The case holds a tachometer's movement in an engine panel and carries the clamping force. Levels in mm from the inside of its back, toward the dial.

- Panel: 1 to 8 mm thick, 80 mm hole; the case goes in from the front. The clamp's two legs, each 10 mm wide, press on it from behind at (±42, 0).
- Movement: footprint within 36.5 radius, its lower edge rounded by 1 mm, seated at level 0; M3 screws from behind at (0, ±21); a 17 mm neck leaves on the axis.
- Dial: 74.5 diameter, level 47.5 to 48.5.
- Gasket: ring 75 to 86 diameter, seated at level 54.
- Bezel: 87.9 inside; its edge is rolled behind the gasket seat, in to 84.6 diameter, and bears on the panel.
- Two M4 studs at (±32.5, 0) point backward, each pulled with 350 N.
- Damp, dust and vibration behind; 3,000 a year.

A round, deep, one-piece shell at this volume is a drawing: DC01 steel, 1.2 mm thick, drawn, redrawn, trimmed, pierced and zinc plated.

The wall is 79 mm outside, 0.5 mm clear of the panel hole behind the flange's curve, and 76.6 mm inside at the mouth, about 1 mm clear of the dial. It leans in by 0.15 mm toward the back. The back corner's inside radius is 2.5 mm.

The flange, 87.2 mm across, is gasket seat and bezel anchor in one, and gives the rolled edge 1.3 mm to hold. The panel bears on it about 4 mm outside the wall, and mostly in front of the clamp's two legs. If each leg's 350 N spreads from 10 to 18 mm on its way to the wall, it bends the flange with 350 / 18 × 4 = 78 N mm per mm: 6 × 78 / 1.2² = about 324 MPa, above the yield of DC01, which is 280 MPa at most. A thick panel spreads the load further, but on a thin one the flange may take a set beside the legs; it must be tested with the clamp on a 1 mm panel before the case is tooled. The back beside each stud bends more, and is to be tested.

The holes are pierced after drawing: 18 mm for the neck, 3.2 mm for the screws and 4 mm for the clinched studs.

The model, in OpenSCAD:

```openscad
// Case.

$fn = 96;

clear_m3 = 3.2;
case_d = 79;
case_t = 1.2;
case_lean = 0.15;
flange_d = 87.2;
flange_z = 54;
stud_d = 4;
stud_x = 32.5;
neck_d = 17;
post_y = 21;
// x, z, bend radius
case_form = [
    [0, 0],
    [case_d / 2 - case_t - case_lean, 0, 2.5],
    [case_d / 2 - case_t, flange_z, 2.5],
    [flange_d / 2, flange_z]
];
// diameter, x, y
post_holes = [[clear_m3, 0, post_y], [clear_m3, 0, -post_y]];
case_holes = [
    [neck_d + 1, 0, 0],
    [stud_d, stud_x, 0],
    [stud_d, -stud_x, 0],
    each post_holes
];

lean_angle = atan2(case_lean, flange_z);
// distance in x from a corner to its bend centre, per mm of bend radius
bend_dx = (1 - sin(lean_angle)) / cos(lean_angle);

start = case_form[0];
foot = case_form[1];
top = case_form[2];
rim = case_form[3];

foot_centre = [foot[0] - foot[2] * bend_dx, foot[1] + foot[2]];
top_centre = [top[0] + top[2] * bend_dx, top[1] - top[2]];

function arc(centre, r, a1, a2, n = $fn / 8) = [
    for (i = [0 : n])
        let (a = a1 + (a2 - a1) * i / n)
        centre + r * [cos(a), sin(a)]
];

module case_profile() {
    // concentric bends, inside and outside the sheet
    polygon([
        start,
        each arc(foot_centre, foot[2], -90, -lean_angle),
        each arc(top_centre, top[2], 180 - lean_angle, 90),
        rim,
        [rim[0], rim[1] - case_t],
        each arc(top_centre, top[2] - case_t, 90, 180 - lean_angle),
        each arc(foot_centre, foot[2] + case_t, -lean_angle, -90),
        [start[0], start[1] - case_t]
    ]);
}

module case() {
    difference() {
        rotate_extrude($fn = 144)
            case_profile();

        for (hole = case_holes)
            translate([hole[1], hole[2], 0])
                cylinder(d = hole[0], h = 4 * case_t, center = true);
    }
}

case();
```
